A rigid shell round the right hip of a worn frame needs something soft between it and the wearer.

Places are given as distance round the inside of the shell from the middle of the back, then height above the hip joint.

- The shell runs from 76 to 326 mm round. Its inside bends to a radius of 105 mm at the rear and 120 mm at the front. Over the side of the hip it hollows outward from there, by up to about 20 mm toward its lower edge.
- Cover three flat nut heads, 12 mm across, at (166, 168), (310, 141) and (310, 169). Each carries a 22 mm hook-and-loop coin that can hold this part.
- Cover the steel plate in the hollow too. It is 32 mm wide and 90 mm high, centred at (237, 128), and leans 6 degrees forward. Three screw heads, 10 mm across and 6 mm high, stand on it at (234, 95), (237, 128) and (241, 161).
- Cover two steel clamp strips, 16 mm wide and 44 mm high, centred at (95, 168) and (132, 168). They stand about 2 mm in from the shell.
- A back pad ends at 74 mm round. Above height 218 it widens to 110 mm.
- A belly pad begins at 321 mm round.
- It is worn for walking sessions, gets sweaty, and must come out by hand for cleaning.
- Quantity: 5 a year.

Closed outlines in soft sheet are the cheapest answer for five pieces, so this is 8 mm foam, cut flat and laid into the shell. I draw it on a surface that curves in one direction only. It therefore rolls into place without darts or forming. As drawn it spans the hollow over the hip, and the wearer presses the soft sheet into it.

It runs from 78 to 320 mm round, which leaves 4 mm to the back pad and just over 1 mm to the belly pad. The top edge stays low at the rear, where the back pad widens above it, and rises to 232 mm over the side of the hip.

There are no holes. The liner passes over all three nut heads, and the loop halves of the coins stick to its back. It peels out by hand. Corners are rounded to 18 mm so that they do not lift or catch on clothing.

The lower edge dips at the steel plate, between corners at (212, 78) and (254, 78), so the foam reaches almost 4 mm below the plate. A single corner at (240, 96) would be plainer, but at 234 mm round the edge would then run at height 97.5. That would leave 7 mm of the lowest 10 mm screw head bare toward the hip, and at least the last 14 mm of the plate.

The model, in CadQuery:

```python
"""Pelvic liner right."""

import math
import cadquery as cq

BAND_BACK, BAND_FRONT, BAND_HALF = -104, 146, 165
BAND_REAR_R, BAND_FRONT_R = 105, 120
BAND_HIGH = 235
BAND_LINER = 8
PELVIC_LINER_OUTLINE = [(78, 92), (160, 116), (212, 78), (254, 78), (296, 104), (320, 126), (320, 182), (294, 208), (243, 230), (200, 232), (165, 216), (78, 204)]  # it dips below the steel plate in the hollow
LINER_CORNER = 18
REAR_FLAT, FRONT_FLAT = BAND_HALF - BAND_REAR_R, BAND_HALF - BAND_FRONT_R
SIDE_FLAT = BAND_FRONT - BAND_BACK - BAND_REAR_R - BAND_FRONT_R
BAND_LEGS = [(REAR_FLAT, 0), (BAND_REAR_R * math.pi / 2, BAND_REAR_R), (SIDE_FLAT, 0), (BAND_FRONT_R * math.pi / 2, BAND_FRONT_R), (FRONT_FLAT, 0)]  # length, radius


def on_band(s, z, off=0):
    """The point of the band at (s, z), off outside it."""
    x, y, along = BAND_BACK, 0, -math.pi / 2
    for length, radius in BAND_LEGS:
        run = min(s, length)
        if radius:
            turn = run / radius
            x += radius * (math.sin(along + turn) - math.sin(along))
            y -= radius * (math.cos(along + turn) - math.cos(along))
            along += turn
        else:
            x += run * math.cos(along)
            y += run * math.sin(along)
        s -= run
    return cq.Vector(x + off * math.sin(along), y - off * math.cos(along), z)


def band_core(off):
    """What the band's surface encloses, moved outward by off."""
    return (
        cq.Workplane("XY", origin=(BAND_BACK - off, 0, 0))
        .box(BAND_FRONT - BAND_BACK + 2 * off, 2 * (BAND_HALF + off), 2 * BAND_HIGH, centered=(False, True, False))
        .edges("|Z and >X").fillet(BAND_FRONT_R + off)
        .edges("|Z and <X").fillet(BAND_REAR_R + off)
    )


def rounded(corners, radius):
    """A wire through these corners, each of them rounded."""
    outline = cq.Wire.makePolygon([cq.Vector(s, z, 0) for s, z in corners], close=True)
    return outline.fillet2D(radius, outline.Vertices())


def band_sheet(outline, off, thickness):
    """A sheet of that outline laid round the band; its edges stay square to it."""
    walls = []
    for edge in outline.Edges():
        steps = max(4, round(edge.Length() / 4))
        spots = [edge.positionAt(k / steps) for k in range(steps + 1)]
        rails = [
            cq.Edge.makeSpline([on_band(p.x, p.y, level) for p in spots], parameters=list(range(steps + 1)))
            for level in (off - 1, off + thickness + 1)
        ]
        walls.append(cq.Face.makeRuledSurface(*rails))
    ring = band_core(off + thickness).cut(band_core(off)).solids().val()
    pieces = ring.split(cq.Shell.makeShell(walls))
    # the sheet is the small piece, the rest of the band the large one
    return cq.Workplane(obj=min(pieces.Solids(), key=lambda piece: piece.Volume()))


result = band_sheet(rounded(PELVIC_LINER_OUTLINE, LINER_CORNER), -BAND_LINER, BAND_LINER)
```
